Output wheel and shaft of a hobby servo. Heights in mm from its underside.

- Driven by a 13-tooth pinion, module 0.4, 25 degrees, no shift, 11.0 away, toothed from 1.1 to 5.4. That pinion's 15.0 mm wheel turns above 5.4.
- Bearings: 5 x 9 x 2.5 at 0 to 2.5, on a fixed boss inside it; 6 x 10 x 2.5 at 7.9 to 10.4, round the shaft. The case must lift off by hand.
- Angle sensor's blade, 1.66 x 3, enters from below up to 4.3.
- A 2.02 mm steel stop pin, 5.5 long, stands 2.5 above the teeth at radius 6.4, opposite the pinion at mid-travel and in line with the sensor's blade.
- Horn: standard 25-tooth spline, 5.9 over 5.35, tip at 15.9; M3 screw reaching 4 into the shaft.
- 1.18 N m at stall, 59 N sideways at the tip; 180 degrees of travel.
- 500,000 a year.

Wheel and shaft are one piece, so no joint has to carry 1.18 N m. The teeth see 140 N over 4 mm, about 175 MPa, which C360 brass bears; it also cuts fast for all the turning, hobbing, shaping and milling here.

The lower bearing's outer ring presses into an 8.99 mm recess, relieved behind so that the inner ring runs free. Above it a 1.6 mm slot squeezes the sensor's blade and removes play. The upper journal is 5.99 mm, a slip fit, so the case lifts off by hand.

The collar is 6.6 mm across because the driving wheel passes 3.5 mm from the axis. Under the spline the shaft necks to 4.8 mm, below the tooth roots, for 1.3 mm. That lets a shaping tool run out; a 20 mm hob would reach 2.5 mm past the spline and cut into the journal, so the spline is shaped. With the M3 thread inside, that neck is the weakest section: 64 MPa in torsion at stall.

The stop pin presses 3 mm into a 2.0 mm hole, between the bearing recess and the tooth roots. The teeth are chamfered on top to lead the pinion in.

The model, in CadQuery:

```python
"""Output gear."""

import math
import cadquery as cq

STAGES = [(0.25, 12, 64, 0.3, 20), (0.3, 12, 48, 0, 25), (0.3, 12, 48, 0, 25), (0.4, 13, 42, 0, 25)]
BACKLASH = 0.035  # off each gear; it allows for moulded centres 0.05 off
BREAK = 0.15
FLOAT = 0.2  # left free wherever a cover closes on a stack of pieces
OUTPUT_Z, SPLINE_TOP = 27.1, 43.0
HUB_D, HUB_H, OUTPUT_T = 14.6, 1.1, 4.0
COLLAR_D, NECK_D = 6.6, 4.8
SPLINE_D, SPLINE_ROOT_D, SPLINE_TEETH, SPLINE_L = 5.9, 5.35, 25, 4.2  # standard 25T servo spline
SPLINE_LAND = 0.12  # at crest and root, between straight V flanks
HORN_THREAD = 3.0
HORN_TAP_DRILL = 2.5
HORN_SINK_D = 3.6
HORN_THREAD_DEPTH, HORN_DRILL_DEPTH = 5.5, 6.8
SLOT_W, SLOT_L, SLOT_DEPTH = 1.6, 4.4, 2.0
STOP_PIN_R = 6.4
STOP_PIN_HOLE, STOP_PIN_DRILLED = 2.0, 3.5
UPPER_BEARING, LOWER_BEARING = (6.0, 10.0, 2.5), (5.0, 9.0, 2.5)  # MR106, MR95
UPPER_BEARING_Z = 35.0
BEARING_RELIEF = 0.2
JOURNAL_D, LOWER_SEAT_D = UPPER_BEARING[0] - 0.01, LOWER_BEARING[1] - 0.01  # g6 and N7
LOWER_RELIEF_D = 7.8
LEAD_IN = 0.2


def wheel(stage):
    """Module, teeth, shift and pressure angle of a stage's wheel."""
    module, _, teeth, shift, angle = STAGES[stage - 1]
    return module, teeth, -shift, angle


def tip_d(module, teeth, shift, _angle):
    return module * (teeth + 2 + 2 * shift)


def spline_corners():
    """The corners of the spline's flanks, four a tooth, with a tooth on +x."""
    crest = cq.Vector(SPLINE_D / 2, SPLINE_LAND / 2)
    half_pitch = math.pi / SPLINE_TEETH
    x, y = SPLINE_ROOT_D / 2, -SPLINE_LAND / 2
    root = cq.Vector(x * math.cos(half_pitch) - y * math.sin(half_pitch), x * math.sin(half_pitch) + y * math.cos(half_pitch))
    tooth = [(p.x, side * p.y) for p, side in ((root, -1), (crest, -1), (crest, 1), (root, 1))]
    corners = []
    for k in range(SPLINE_TEETH):
        c, s = math.cos(2 * half_pitch * k), math.sin(2 * half_pitch * k)
        corners += [(x * c - y * s, x * s + y * c) for x, y in tooth]
    return corners


def gear_outline(z, module, teeth, shift, angle):
    """Involute teeth, 2.25 modules deep, with a tooth on +x."""
    alpha = math.radians(angle)
    pitch, tip = module * teeth / 2, tip_d(module, teeth, shift, angle) / 2
    base, root = pitch * math.cos(alpha), tip - 2.25 * module
    thickness = module * (math.pi / 2 + 2 * shift * math.tan(alpha)) - BACKLASH
    foot = max(base, root)

    def flank(r, side, tooth):
        roll = math.acos(min(base / r, 1))
        half = thickness / (2 * pitch) + math.tan(alpha) - alpha - math.tan(roll) + roll
        turn = 2 * math.pi * tooth / teeth + side * half
        return r * math.cos(turn), r * math.sin(turn)

    outline = cq.Workplane("XY", origin=(0, 0, z)).moveTo(*flank(root, -1, 0))
    for k in range(teeth):
        if k > 0:
            outline = outline.lineTo(*flank(root, -1, k))
        if root < foot:
            outline = outline.lineTo(*flank(foot, -1, k))
        turn = 2 * math.pi * k / teeth
        crest = tip * math.cos(turn), tip * math.sin(turn)
        outline = (
            outline.threePointArc(flank((foot + tip) / 2, -1, k), flank(tip, -1, k))
            .threePointArc(crest, flank(tip, 1, k))
            .threePointArc(flank((foot + tip) / 2, 1, k), flank(foot, 1, k))
        )
        if root < foot:
            outline = outline.lineTo(*flank(root, 1, k))
    return outline.close()


def turned(points):
    """A turned shape, from the (diameter, height) points of its half section."""
    return cq.Workplane("XZ").polyline([(d / 2, z) for d, z in points]).close().revolve(360, (0, 0), (0, 1))


OUTPUT_L = SPLINE_TOP - OUTPUT_Z
WHEEL_TOP = HUB_H + OUTPUT_T
COLLAR_TOP = UPPER_BEARING_Z - FLOAT - OUTPUT_Z
JOURNAL_TO = UPPER_BEARING_Z + UPPER_BEARING[2] - OUTPUT_Z
RECESS_DEPTH = LOWER_BEARING[2] + BEARING_RELIEF

d, journal, spline_from = tip_d(*wheel(4)), JOURNAL_D, OUTPUT_L - SPLINE_L

spline = (
    cq.Workplane("XY", origin=(0, 0, spline_from))
    .polyline(spline_corners())
    .close()
    .extrude(SPLINE_L)
    .cut(turned([(SPLINE_D - 4 * BREAK, OUTPUT_L), (SPLINE_D + 4 * BREAK, OUTPUT_L - 4 * BREAK), (SPLINE_D + 4 * BREAK, OUTPUT_L)]))
)

shaft = turned([
    (0, 0), (HUB_D - 2 * BREAK, 0), (HUB_D, BREAK), (HUB_D, HUB_H), (COLLAR_D, HUB_H), (COLLAR_D, COLLAR_TOP), (journal, COLLAR_TOP),
    (journal, JOURNAL_TO - BREAK), (journal - 2 * BREAK, JOURNAL_TO), (NECK_D, JOURNAL_TO), (NECK_D, spline_from), (0, spline_from),
])

teeth = (
    gear_outline(HUB_H, *wheel(4))
    .extrude(OUTPUT_T)
    .rotate((0, 0, 0), (0, 0, 1), 180 / wheel(4)[1])
    .cut(turned([(d - 4 * BREAK, WHEEL_TOP), (d + 4 * BREAK, WHEEL_TOP - 4 * BREAK), (d + 4 * BREAK, WHEEL_TOP)]))  # leads the pinion in
)

# MR95 seat
seat = turned([
    (0, 0), (LOWER_SEAT_D + 2 * LEAD_IN, 0), (LOWER_SEAT_D, LEAD_IN), (LOWER_SEAT_D, LOWER_BEARING[2]),
    (LOWER_RELIEF_D, LOWER_BEARING[2]), (LOWER_RELIEF_D, RECESS_DEPTH), (0, RECESS_DEPTH),
])

# takes the potentiometer's blade
slot = cq.Workplane("XY", origin=(0, 0, RECESS_DEPTH)).slot2D(SLOT_L, SLOT_W).extrude(SLOT_DEPTH)

horn_hole = turned([
    (0, OUTPUT_L), (HORN_SINK_D, OUTPUT_L), (HORN_THREAD, OUTPUT_L - (HORN_SINK_D - HORN_THREAD) / 2), (HORN_THREAD, OUTPUT_L - HORN_THREAD_DEPTH),
    (HORN_TAP_DRILL, OUTPUT_L - HORN_THREAD_DEPTH), (HORN_TAP_DRILL, OUTPUT_L - HORN_DRILL_DEPTH), (0, OUTPUT_L - HORN_DRILL_DEPTH - 0.3 * HORN_TAP_DRILL),
])

stop_pin_hole = cq.Workplane("XY", origin=(STOP_PIN_R, 0, WHEEL_TOP)).circle(STOP_PIN_HOLE / 2).extrude(-STOP_PIN_DRILLED)

result = shaft.union(spline).union(teeth).cut(seat).cut(slot).cut(horn_hole).cut(stop_pin_hole)
```
